- The iron under one row of eight magnets. Two cores stand end to end on the shaft, each 25 mm long.
- Datum: the shaft's axis and the middle of its key.
- Shaft: 14.00 mm, non-magnetic. One straight key, 5 mm wide with its top at radius 9.0, runs through both cores.
- Magnets: flat-backed, 8.85 mm wide and 2.7 mm thick at the middle. Their outside must lie at radius 13.5.
- The two rows must stand 7.5° apart, against cogging. Only one part number is wanted.
- Each pole sends 0.17 mWb through the core.
- Peak torque 1.35 N m a core; 8,000 rpm; dry inside the motor.
- 2,000 a year.

The shaft carries no flux, so the core must close the path from pole to pole. Its field is steady, so solid steel will do. 11SMnPb30 is turned from bar, then broached and milled.

Eight flats, 21.6 mm across, put the magnets' outside at 10.8 + 2.7 = 13.5 mm. Each side of the full octagon is 8.95 mm, so neighbouring magnets have 0.1 mm between them and place one another. The corners are turned down to 23 mm, which leaves flats 7.9 mm wide.

The flats stand 3.75° from the keyway. Turning the second core end for end doubles that to 7.5°, with one part and one straight key.

Between bore and flat there is 3.8 mm of iron: 0.085 mWb/(3.8 × 25 mm²) = 0.9 T. Over the keyway only 1.4 mm remains at one edge and 1.7 mm at the other. No flux runs round the core at a pole's middle, but it grows to both sides, and the farther edge lies 3.1 mm out of the magnet's half width of 4.4 mm: 0.085 mWb × 3.1/4.4 = 0.06 mWb, and 0.06 mWb/(1.7 × 25 mm²) = 1.4 T. That is the core's highest, and the steel still carries it without saturating. The 14.03 mm bore leaves a film's room for retaining compound.

The model, in CadQuery:

```python
"""Rotor core. One stack's iron, with a flat for each magnet. The flats stand half the skew from the keyway, and the second core is turned end for end"""

import cadquery as cq

core_seat_d = 14
poles = 8
skew = 7.5
core_len, core_flats, core_d = 25, 21.6, 23
core_bore = core_seat_d + 0.03
core_key_w = 5
hub_keyway_depth = 2.3
edge = 0.3

hub_keyway_w, hub_keyway_to = core_key_w + 0.02, core_seat_d / 2 + hub_keyway_depth

flats = (
    cq.Workplane("XY")
    .transformed(rotate=(0, 0, skew / 2))
    .polygon(poles, core_flats, circumscribed=True)
    .extrude(core_len)
)
keyway = cq.Workplane("XY").box(hub_keyway_to, hub_keyway_w, core_len, centered=(False, True, False))

core = (
    cq.Workplane("XY")
    .circle(core_d / 2)
    .circle(core_bore / 2)
    .extrude(core_len)
    .faces("|Z")
    .edges()
    .chamfer(edge)
    .intersect(flats)
    .cut(keyway)
)

result = core
```
